This bush guides a stainless latch spindle, 9.9 mm across, through the front of an oven door, gives the lever's cam a flat seat 3 mm in front of the door's face, limits the spindle to a quarter turn and blocks that turn when the lever is shut. The door's sheet is 1.2 mm thick, with a hole 19.4 mm round and 16.4 mm over two upright flats, and a liner lies 28 mm behind its face. The spindle carries a 4 mm cross pin, 16 mm long, whose centre is 17.5 mm behind the face and upright when shut, passes 0.25 mm farther forward as the cam goes over centre, and is 23.5 mm behind when free to turn; a hard press on the shut lever drives this pin forward with 970 N, and 1,000 bushes a year are needed.

Four jobs meet in one turned piece. I choose brass C360, nickel plated, because stainless steel slides on it without seizing and it cuts cleanly.

The 24 mm flange is the cam's seat. Behind it, a 19 mm collar with flats 16 mm apart keys into the door's hole. The collar is 1 mm long, less than the sheet, so a nut on the M18 × 1.5 thread clamps the sheet and not the collar. The tail beyond is 15.6 mm across, so that the nut passes over it, and ends 2 mm short of the liner.

At the tail's end two lugs, 5.5 mm high, let the cross pin swing a quarter turn. Between them a notch 4.1 mm wide runs 5.5 mm deeper, and the pin drawn into it cannot turn. The notch ends 0.5 mm ahead of the shut pin, enough for the cam to pass centre. There a hard press sets the round pin on a flat floor with 970 / (2 × 2.8) = 173 N per mm of contact. The brass yields along that line until it bears about 900 MPa, three times its yield strength, which leaves a dent 173 / 900 = 0.19 mm wide and 0.19² / (8 × 2) = 0.002 mm deep, and that does no harm.

The part in build123d (millimetres):

```python
"""Latch sleeve. The flange is the cam's seat; the stop pin swings a quarter turn between the two lugs at the far end,
and pressing the handle home draws it into the notch, which locks the turn."""

from build123d import *

SEAT_T = 3
SLEEVE_BORE, SLEEVE_FLATS, SLEEVE_L, SLEEVE_D, COLLAR_D = 10, 16, 26, 18, 19
LUG_H, NOTCH_W, NOTCH_H = 5.5, 4.1, 11
SLEEVE = [(15, -SLEEVE_L), (15.6, -25.7), (15.6, -12.2), (SLEEVE_D, -11), (SLEEVE_D, -3.5), (15.8, -3.5), (15.8, -1),
          (COLLAR_D, -1), (COLLAR_D, 0), (24, 0), (24, 2.7), (23.4, SEAT_T)]
CUT = Mode.SUBTRACT
ABOVE, BELOW = (Align.CENTER, Align.CENTER, Align.MIN), (Align.CENTER, Align.CENTER, Align.MAX)


def turned(outline, bore=0, flats=0):
    """An outline of (diameter, z) revolved about z, with a bore, from round or hexagon bar."""
    with BuildPart() as p:
        with BuildSketch(Plane.XZ):
            Polygon((bore / 2, outline[0][1]), *[(d / 2, z) for d, z in outline], (bore / 2, outline[-1][1]), align=None)
        revolve(axis=Axis.Z)
        if flats:
            with BuildSketch():
                RegularPolygon(flats / 2, 6, major_radius=False)
            extrude(amount=100, both=True, mode=Mode.INTERSECT)
    return p.part


with BuildPart() as p:
    add(turned(SLEEVE, SLEEVE_BORE))
    with GridLocations(SLEEVE_FLATS + 4, 1, 2, 1):
        Box(4, 20, SLEEVE_L, align=BELOW, mode=CUT)
    with BuildSketch(Plane.XY.offset(-SLEEVE_L)), PolarLocations(0, 2), Locations((-NOTCH_W / 2, -NOTCH_W / 2)):
        Rectangle(12, 12, align=Align.MIN)
    extrude(amount=LUG_H, mode=CUT)
    with Locations((0, 0, -SLEEVE_L)):
        Box(NOTCH_W, 20, NOTCH_H, align=ABOVE, mode=CUT)

result = p.part
```
